- Lines the steel cap of a glass syringe, so that liquid passes from glass to valve without touching metal, and closes the glass's end.
- Datum: the cap's open mouth; heights run upward.
- Cap: 17.1 mm bore up to a flat roof at 5.8; from there a 3 mm hole, chamfered by 0.3 at the roof, through its stud to 17.7, where the lining must end flush.
- Glass: bore 14.57, outside 17, its lapped end at 4.5. It is bonded into the cap under 100 N.
- An O-ring, 15 x 1 mm, fits below the roof to keep up the sealing pressure. It must stay dry.
- Piston: flat-topped; must come to rest at -0.3, with up to 132 N at a stall.
- Passage to the valve: 1.6 mm.
- Water, buffers, dilute acids and alkalis, up to 6.8 bar.
- 1,000 a year.

PTFE stands the liquids but creeps, so a plain gasket of it would slacken. I turn one PTFE piece with a flange only 0.5 mm thick, 16.8 mm across, that lies on the glass's end. Between flange and roof 0.8 mm remain, which squeeze the 1 mm O-ring by 20 %. The ring keeps pressing the flange down, and the flange keeps it dry.

Below the flange a plug of 14.53 mm lies loose in the glass, with 0.04 mm of play, and fills the bore down to the piston's stop. Its upper end bears on the cap's roof, so a stalled piston loads the roof and not the flange: 132 N over 156 mm² there is 0.85 MPa.

The stem is 3.03 mm, pressed into the 3 mm hole. The 1.6 mm passage is 18 mm long, so it is drilled from both ends. It holds 2.0 × 18 = 36 mm³ of liquid.

CAD program (CadQuery, mm):

```python
"""Cap insert. Its foot lies at z = 0, which is 0.3 below the cap's open mouth; z runs upward."""

import cadquery as cq
from math import dist

LEAD_IN = 0.3
EDGE_BREAK = 0.2
VALVE_Z = 104.5
STROKE = 30
UP = STROKE / 2
PORT_FLOOR = 6
PASSAGE_D = 1.6
BORE_D = 14.57
CAP_FOOT = 79.8
CAP_H = 8
CAP_ROOF = 2.2
PORT_WASHER_T = 1
STUD_TOP = VALVE_Z - PORT_FLOOR - PORT_WASHER_T - CAP_FOOT
INSERT_STEM_D = 3
STEM_PRESS = 0.03
INSERT_PLAY, INSERT_FLANGE_D, INSERT_FLANGE_T, CAP_RING, SQUEEZE = 0.04, 16.8, 0.5, (15, 1), 0.2
CAP_GLAND = CAP_RING[1] * (1 - SQUEEZE)
PISTON_TOP = 64.5
INSERT_FOOT = PISTON_TOP + UP


def broken(points):
    """An outline's corners; a corner (r, z, c) is chamfered by c."""
    out = []
    for before, corner, after in zip(points[-1:] + points, points, points[1:] + points[:1]):
        at = corner[:2]
        towards = (before[:2], after[:2]) if len(corner) > 2 else ()
        out += [tuple(a + (b - a) * corner[2] / dist(at, to) for a, b in zip(at, to)) for to in towards] or [at]
    return out


def half_section(points):
    """The sketch that a turned piece is revolved from."""
    return cq.Workplane("XZ").polyline(broken(points)).close()


INSERT_H = CAP_FOOT + CAP_H - CAP_ROOF - INSERT_FOOT
INSERT_L = CAP_FOOT + STUD_TOP - INSERT_FOOT
INSERT_R, GLAND_FLOOR = (BORE_D - INSERT_PLAY) / 2, INSERT_H - CAP_GLAND
GLASS_END = GLAND_FLOOR - INSERT_FLANGE_T
CAP_INSERT = [(PASSAGE_D / 2, 0, LEAD_IN), (INSERT_R, 0, LEAD_IN), (INSERT_R, GLASS_END), (INSERT_FLANGE_D / 2, GLASS_END), (INSERT_FLANGE_D / 2, GLAND_FLOOR),
              (INSERT_R, GLAND_FLOOR), (INSERT_R, INSERT_H), ((INSERT_STEM_D + STEM_PRESS) / 2, INSERT_H),
              ((INSERT_STEM_D + STEM_PRESS) / 2, INSERT_L, EDGE_BREAK), (PASSAGE_D / 2, INSERT_L)]

result = half_section(CAP_INSERT).revolve(360, (0, 0, 0), (0, 1, 0))
```
